- Drives the hollow input of a strain wave reducer that rolls a robot's forearm.
- Datum: the end face of the reducer's input tube, on the roll axis; plus is toward the reducer.
- Input tube: 40 mm outside, 29 mm bore, four M3 threads on a 34.5 circle.
- A fixed cable guide, 25 mm across, runs through the centre.
- Pinion: module 1, 40 teeth, 20° pressure angle, 54 mm to the side; its teeth span -5 to +7 mm.
- Behind lies a rough cast wall at -7 mm, from 60 to 74 mm diameter; inside 58 mm there is room back to -13 mm.
- Ratio 1.7 to 1, slowing down.
- Torque 2.2 N m, peak 6.5; about 3,000 rpm, reversing constantly, in grease.
- Play here shows at the torch.
- Quantity: 400 a year.

Ratio and centre distance settle the teeth: 68 at module 1, since (40 + 68) / 2 = 54 mm. Constant reversing wears the flanks, so the wheel is 42CrMo4, hobbed and hardened. Teeth are thinned by only 0.06 mm to keep the play small.

A 40 mm seat, 8 mm deep, slips over the input tube and centres the wheel; four M3 screws through a 6 mm web hold it. The seat is ground after hardening, so the teeth run true to the reducer. The 29 mm bore leaves 2 mm all round the fixed cable guide.

A rim flush with the web's back would run 1 mm from the rough wall. So the toothed rim, 12 mm wide, stands 2 mm forward of a 48 mm hub and clears the wall by 3 mm. It still meshes with the pinion over 11 mm.

The part in build123d (millimetres):

```python
"""Roll wheel. Z = 0 is the hub's back, 6 mm behind the end face of the input tube; +Z is toward the reducer."""

import math
from typing import NamedTuple
from build123d import *

PITCH = {3: 0.5, 4: 0.7, 5: 0.8, 6: 1, 8: 1.25, 10: 1.5, 12: 1.75, 16: 2, 20: 2.5}  # ISO 261
CLEARANCE = {3: 3.4, 4: 4.5, 5: 5.5, 6: 6.6, 8: 9, 10: 11, 12: 13.5, 16: 18, 20: 24}  # ISO 273
LEAD_IN = 0.5
WAYS = {
    "+X": ((0, 1, 0), (1, 0, 0)), "-X": ((0, -1, 0), (-1, 0, 0)),
    "+Y": ((1, 0, 0), (0, 1, 0)), "-Y": ((1, 0, 0), (0, -1, 0)),
    "+Z": ((1, 0, 0), (0, 0, 1)), "-Z": ((1, 0, 0), (0, 0, -1)),
}
MIDDLE = [(0, 0)]
CUT = Mode.SUBTRACT


def facing(way, x=0, y=0, z=0):
    """The plane through a point that looks along an axis."""
    return Plane((x, y, z), *WAYS[way])


def polar(radius, angle):
    return radius * math.cos(math.radians(angle)), radius * math.sin(math.radians(angle))


def circle_of(count, diameter, start=0):
    return [polar(diameter / 2, start + 360 * k / count) for k in range(count)]


class Holes(NamedTuple):
    """Like holes that go in at a face. kind: drill, ream, counterbore, tap (blind) or nut (tapped through)."""
    at: Plane
    spots: list
    d: float
    depth: float
    kind: str = "drill"
    fine: float = 0

    @property
    def pitch(self):
        return self.fine or PITCH[self.d]

    @property
    def drilled(self):
        return self.depth + (3 * self.pitch if self.kind == "tap" else 0)


class Seat(NamedTuple):
    """A round machined seat that goes in at a face, with a lead-in."""
    at: Plane
    d: float
    depth: float
    lead_in: float = LEAD_IN


class Pocket(NamedTuple):
    """A milled pocket with round corners."""
    at: Plane
    width: float
    height: float
    radius: float
    depth: float


class Slot(NamedTuple):
    """A slot with round ends, whose middle line runs from the plane's origin along its X."""
    at: Plane
    length: float
    width: float
    depth: float


def polygon(points):
    with BuildSketch() as sketch:
        Polygon(*points, align=None)
    face = sketch.face()
    return face if face.normal_at().Z > 0 else -face


def oblong(x0, x1, y0, y1, radius=0):
    with BuildSketch() as sketch:
        with Locations(((x0 + x1) / 2, (y0 + y1) / 2)):
            RectangleRounded(x1 - x0, y1 - y0, radius) if radius else Rectangle(x1 - x0, y1 - y0)
    return sketch.face()


def centred(width, height, radius=0):
    return oblong(-width / 2, width / 2, -height / 2, height / 2, radius)


def circles(d, spots=MIDDLE, bore=0):
    with BuildSketch() as sketch:
        with Locations(*spots):
            Circle(d / 2)
            if bore:
                Circle(bore / 2, mode=CUT)
    return sketch.sketch


def slot_outline(slot):
    with BuildSketch() as sketch:
        with Locations((slot.length / 2, 0)):
            SlotCenterToCenter(slot.length, slot.width)
    return sketch.face()


def prism(sketch, z0, z1, at=Plane.XY, mode=Mode.ADD, taper=0):
    """Extrudes a sketch from one height to another along the plane's normal."""
    extrude(at.offset(z0) * sketch, abs(z1 - z0), dir=at.z_dir * math.copysign(1, z1 - z0), taper=taper, mode=mode)


def rod(d, z0, z1, at=Plane.XY, mode=Mode.ADD, spots=MIDDLE, bore=0):
    prism(circles(d, spots, bore), z0, z1, at, mode)


def turned(points, at=Plane.XY, mode=Mode.ADD):
    """Revolves an outline of (diameter, height) about the plane's normal."""
    revolve(at.location * (Plane.XZ * polygon([(d / 2, z) for d, z in points])), Axis(at.origin, at.z_dir), mode=mode)


def machine(*features):
    """Cuts holes, seats, pockets and slots."""
    for f in features:
        if isinstance(f, Seat):
            mouth = [(f.d, -f.lead_in), (f.d + 2 * f.lead_in, 0)] if f.lead_in else [(f.d, 0)]
            turned([(0, 0), (0, -f.depth), (f.d, -f.depth), *mouth], f.at, CUT)
        elif isinstance(f, Pocket):
            prism(centred(f.width, f.height, f.radius), -f.depth, 0, f.at, CUT)
        elif isinstance(f, Slot):
            prism(slot_outline(f), -f.depth, 2, f.at, CUT)
        else:
            rod(f.d, -f.depth, 0, f.at, CUT, f.spots)
            if f.kind == "tap":
                rod(f.d - f.pitch, -f.drilled, 0, f.at, CUT, f.spots)


def sleeve(outside, inside):
    """The outline of a turned piece from its outer and inner steps, each (diameter, from, to), with lead-ins on all proud edges."""
    return edged(outside, 1) + (edged(inside, -1)[::-1] if inside else [(0, outside[-1][2]), (0, outside[0][1])])


def edged(steps, side, lead_in=0.4):
    points = []
    for k, (d, z0, z1) in enumerate(steps):
        proud_start = k == 0 or side * (d - steps[k - 1][0]) > 4 * lead_in
        proud_end = k == len(steps) - 1 or side * (d - steps[k + 1][0]) > 4 * lead_in
        c = min(lead_in, (z1 - z0) / 4)
        blend = k > 0 and abs(d - steps[k - 1][0]) < lead_in
        points += [(d - 2 * side * c, z0), (d, z0 + c)] if proud_start else [(d, z0 + lead_in * blend)]
        points += [(d, z1 - c), (d - 2 * side * c, z1)] if proud_end else [(d, z1)]
    return points


MODULE = 1
WHEEL_TEETH = 68
BACKLASH = 0.06
ROLL_HOLLOW = 29
WHEEL_HUB, WHEEL_RELIEF = 48, 2  # the toothed rim starts 2 mm forward of the hub's back, well clear of the rough cast wall
WHEEL = [(WHEEL_HUB, 0, WHEEL_RELIEF), (MODULE * (WHEEL_TEETH + 2), WHEEL_RELIEF, 14)], [(ROLL_HOLLOW, 0, 6), (40, 6, 14)]
WHEEL_HOLES = Holes(facing("-Z"), circle_of(4, 34.5), CLEARANCE[3], 6)


def gear_outline(teeth):
    """Involute teeth of 20 degrees, the first on +X."""
    pitch = MODULE * teeth / 2
    base = pitch * math.cos(math.radians(20))

    def unwound(r):
        angle = math.acos(min(base / r, 1))
        return math.tan(angle) - angle

    half = (math.pi * MODULE / 2 - BACKLASH) / (2 * pitch) + unwound(pitch)
    flank = [(r, math.degrees(half - unwound(r))) for r in (pitch + MODULE * h for h in (-1.25, -0.6, 0.2, 1.05))]
    tooth = [(r, -a) for r, a in flank] + flank[::-1]
    return polygon([polar(r, a + 360 * k / teeth) for k in range(teeth) for r, a in tooth])


with BuildPart() as wheel:
    turned(sleeve(*WHEEL))
    prism(gear_outline(WHEEL_TEETH), -1, 30, mode=Mode.INTERSECT)
    machine(WHEEL_HOLES)

result = wheel.part
```
